The front cover of a driverless carrier needs a lamp window on its left side that spreads the light of a row of LEDs and also carries their board.

Use the centre of the cover's arc, angles from straight ahead towards the left, and heights from the floor. The cover is 4 mm thick, outer radius 556 mm. Its opening runs from 19.8 to 28° at 200 mm height, and widens to 16.8 to 30° at 236 mm, where it is open at the top; another cover begins there.

The board is 76 x 24 mm, centred at 23.6° and 217 mm, with its LED side at radius 540. It has two 3.2 mm holes 66 mm apart for 2.9 x 9.5 tapping screws from behind. It is 1.6 mm thick.

The window is put in from behind and must not fall out forwards. No load but a wiping hand. We build 200 vehicles a year.

At 200 a year a mould for a curved window with bosses won't pay, so it is printed solid in translucent PETG. The layers also blur the LEDs, which is wanted here.

The body follows the cover's arc and fills the opening with 0.3 mm of gap at the foot. At the sides the gap narrows from 0.5 mm at the foot to 0.1 mm at the top. The opening's flanks point to the arc's centre, so it is narrower behind, and pushed straight in the lens would jam by up to 0.4 mm a side near the top. It goes in 1 mm high, while the top is still open, and is lowered in the last millimetre before the tape touches. It ends at 235 mm, 1 mm below the next cover. Its face stands 1 mm proud of the cover down to a crease at 218 mm; from there it slants back by 4 mm to the lower edge.

Behind the cover a flange reaches 3.5 mm past the opening below. At the sides it reaches 5.3 mm at the foot and narrows to 1.8 mm at the top. It stops the lens from falling out forwards, and leaves 0.1 mm for adhesive tape.

Two bosses of 7 mm diameter run back to radius 540 and carry the board. Their 2.3 mm holes are 9 mm deep, and the screws reach 7.9 mm past the board.

It is printed standing on its top edge. That is its widest edge and is flat, and the flanks of the body lean inward from there. Only the two bosses start in mid-air, 14.5 mm above the bed, and need support under them.

The model, in CadQuery:

```python
"""Left lens, in the front cover, here called the nose.

x points forward, y left, z up from the floor; the centre of the cover's arc lies at x = -88.
"""

from math import asin, atan2, cos, degrees, hypot, radians, sin, tan
import cadquery as cq


def polar(r, angle, centre=(0, 0)):
    return (centre[0] + r * cos(radians(angle)), centre[1] + r * sin(radians(angle)))


HALF_L, HALF_W, NOSE_R, CORNER_R = 472, 350, 560, 60
ARC_X = HALF_L - NOSE_R  # the centre of the nose's arc
SKIRT_Z = 25
BROW_Z = 236
WALL = 4
SEAM = 1
FASCIA_R = NOSE_R - WALL
FASCIA_IN = FASCIA_R - WALL
FASCIA_FLAT = 5  # between the big arc and each corner
FASCIA_ARC = degrees(asin((HALF_W - CORNER_R) / hypot(NOSE_R - CORNER_R, FASCIA_FLAT)) - atan2(FASCIA_FLAT, NOSE_R - CORNER_R))
LAMP = [(19.8, 200), (28, 200), (30, BROW_Z), (16.8, BROW_Z)]
LAMP_ANGLE, LAMP_Z, LAMP_BOARD_R, LAMP_SCREW_X = 23.6, 217, FASCIA_IN - 12, 33
LENS_TAPE = 0.1
LENS_CREASE_Z = 218
LENS_FACET = 4


def radial(angle, r, z):
    """A workplane on the nose: z points outward, y up."""
    return cq.Workplane(cq.Plane(origin=(*polar(r, angle, (ARC_X, 0)), z), xDir=(*polar(1, angle + 90), 0), normal=(*polar(1, angle), 0)))


def swept(profile, half_angle):
    """A profile of (radius, height), swept round the arc of the nose."""
    return (
        cq.Workplane("XZ")
        .polyline(profile)
        .close()
        .revolve(2 * half_angle, (0, 0, 0), (0, 1, 0))
        .rotate((0, 0, 0), (0, 0, 1), -half_angle)
        .translate((ARC_X, 0, 0))
    )


def curved(r0, r1, z0, z1, half_angle):
    """A strip rolled round the arc of the nose."""
    return swept([(r0, z0), (r1, z0), (r1, z1), (r0, z1)], half_angle)


def opening(outline):
    """A wedge that cuts an outline of (degrees, height) square through the nose."""
    mid = (min(a for a, _ in outline) + max(a for a, _ in outline)) / 2
    ends = [
        cq.Wire.makePolygon([cq.Vector(x, x * tan(radians(a - mid)), z) for a, z in outline], close=True)
        for x in (0.8 * NOSE_R, 1.05 * NOSE_R)
    ]
    wedge = cq.Workplane(obj=cq.Solid.makeLoft(ends, True))
    return wedge.rotate((0, 0, 0), (0, 0, 1), mid).translate((ARC_X, 0, 0))


def lamp_outline(grow):
    (a0, low), (a1, _), (a2, high), (a3, _) = LAMP
    turn = degrees(1.3 * grow / FASCIA_R)
    return [(a0 - turn, low - grow), (a1 + turn, low - grow), (a2 + turn, high + grow), (a3 - turn, high + grow)]


def make_left_lens():
    back, face, low, high = FASCIA_IN - 2, FASCIA_R + 1, LAMP[0][1], BROW_Z - SEAM
    window = swept(
        [(back, low), (face - LENS_FACET, low), (face, LENS_CREASE_Z), (face, high), (back, high)], FASCIA_ARC
    ).intersect(opening(lamp_outline(-0.3)))
    flange = curved(back, FASCIA_IN - LENS_TAPE, SKIRT_Z, high, FASCIA_ARC).intersect(opening(lamp_outline(3.5)))

    screws = [(s * LAMP_SCREW_X, 0) for s in (1, -1)]
    board = radial(LAMP_ANGLE, LAMP_BOARD_R, LAMP_Z).pushPoints(screws)
    bosses = board.circle(7 / 2).extrude(FASCIA_IN - LAMP_BOARD_R - 2)
    board = radial(LAMP_ANGLE, LAMP_BOARD_R, LAMP_Z).pushPoints(screws)
    holes = board.circle(2.3 / 2).extrude(9)
    return window.union(flange).union(bosses).cut(holes)


result = make_left_lens()
```
